- Core of a free-running rear wheel on a small floor robot; two per robot, so 400,000 a year.
- Datum: the wheel's middle plane and axis.
- Tyre: rubber ring, 16.4 mm inside when free, 24 mm outside, 10 mm wide. It must stay on by its own stretch.
- Axle: fixed steel pin of 2 mm.
- The wheel turns in a pocket whose walls stand 11.8 mm apart at axle height and also guide it sideways.
- Load: 1.2 N rolling, ten times that in a bump; about 155 rpm.
- Hair, dust and some damp from the floor.

A load of 1.2 N on a 2 mm pin is so light that the hub can be its own bearing: over the 11 mm bore it makes 1.2 / (2 x 11) = 0.05 MPa. ABS with a little grease is enough, and no bush is needed.

The bore is 2.2 mm and runs the full width. The hub's ends stand 5.5 mm from the middle, which leaves 0.4 mm to each pocket wall. Only these ends, 5 mm across, can touch the walls, so sideways rubbing has a short lever.

The rim is 17 mm across in the middle and stretches the tyre by 0.6 / 16.4 = 3.7%. It falls to 16.8 mm at the edges. That slope is the draft, since the mould parts in the middle plane, and the tyre hides the parting line and the gate.

A central web of 1.4 mm joins rim and hub. Both sides are hollow, and all walls stay thin enough to cool evenly.

The model, in build123d:

```python
"""Idler wheel hub."""

import math
from build123d import *

THIN = 1.4  # wall of the inner mouldings
LEAD_IN = 0.3
RUN_BORE = 2.2
TYRE_W = 10
RIM_D = 17
HUB_W = 11
CUT = Mode.SUBTRACT


def turned(profile, at=(0, 0), rounds=(), mode=Mode.ADD):
    """Revolves a profile of (radius, z) about a vertical axis; rounds lists (corner, radius)."""
    with BuildSketch(Plane.XZ) as section:
        Polygon(*profile, align=None)
        for corner, radius in rounds:
            fillet(section.vertices().sort_by_distance((*profile[corner], 0))[0], radius)
    with BuildPart() as ring:
        revolve(section.sketch, Axis.Z)
    add(ring.part.moved(Pos(*at)), mode=mode)


def bore(at, d, mouth, end, through=False):
    """A straight hole with a lead-in at its mouth, and at its far end too if it goes through."""
    step, r = math.copysign(LEAD_IN, end - mouth), d / 2
    far = [(r, end - step), (r + LEAD_IN, end)] if through else [(r, end)]
    turned([(0, mouth), (r + LEAD_IN, mouth), (r, mouth + step), *far, (0, end)], at, mode=CUT)


def wheel_blank():
    with BuildPart() as hub:
        r, web = RIM_D / 2, THIN / 2
        side = [(r - 0.1, TYRE_W / 2), (r - THIN + 0.1, TYRE_W / 2), (r - THIN, web), (2.6, web), (2.5, HUB_W / 2), (0, HUB_W / 2)]
        turned([(x, -z) for x, z in side[::-1]] + [(r, 0)] + side)
    return hub.part


with BuildPart() as hub:
    add(wheel_blank())
    bore((0, 0), RUN_BORE, HUB_W / 2, -HUB_W / 2, True)

result = hub.part
```
